Three phase leads of 1.5 mm, side by side at 2.2 mm pitch, enter a servo motor through a window in its aluminium housing, and this piece must hold them apart there and stop liquid epoxy from running out when the winding is potted behind it. The window is 7.6 x 3.2 mm at the outer face with 1.4 mm corners, narrows inward at 4 degrees a side, and passes through a wall 2.25 mm thick that reaches about 115 °C; 60,000 are needed a year.

At 115 °C nitrile rubber would harden, so the grommet is pressed in FKM.

It is a plug with the window's own 4 degree taper, 0.2 mm larger each way, so it wedges tight as it is pushed in. It is 2.6 mm deep and so fills the whole wall. A rim 0.8 mm high, standing 0.4 mm over the window's edge all round, stops it from slipping through.

The three holes are 1.4 mm for 1.5 mm leads. That grip seals against the resin, yet the leads can still be pushed through. At 2.2 mm pitch, 0.8 mm of rubber stays between neighbouring holes.

The part in build123d (millimetres):

```python
"""Lead grommet. Holds the three phase leads apart in the housing's window, and keeps the potting in."""

from build123d import *

WINDOW = (7.6, 3.2)
WINDOW_R = 1.4
WINDOW_DRAFT = 4
LEAD_PITCH = 2.2
GROMMET_WALL = 0.8
GROMMET_L = 2.6
RUBBER_GRIP = 0.1
CORE_WIRE_D = 1.5

width, length = WINDOW
with BuildPart() as grommet:
    with BuildSketch():
        RectangleRounded(width + 0.2, length + 0.2, WINDOW_R)
    extrude(amount=-GROMMET_L, taper=WINDOW_DRAFT)
    with BuildSketch():
        RectangleRounded(width + GROMMET_WALL, length + GROMMET_WALL, WINDOW_R)
    extrude(amount=GROMMET_WALL)
    with BuildSketch():
        with GridLocations(LEAD_PITCH, 0, 3, 1):
            Circle((CORE_WIRE_D - RUBBER_GRIP) / 2)
    extrude(amount=GROMMET_L, both=True, mode=Mode.SUBTRACT)

result = grommet.part
```
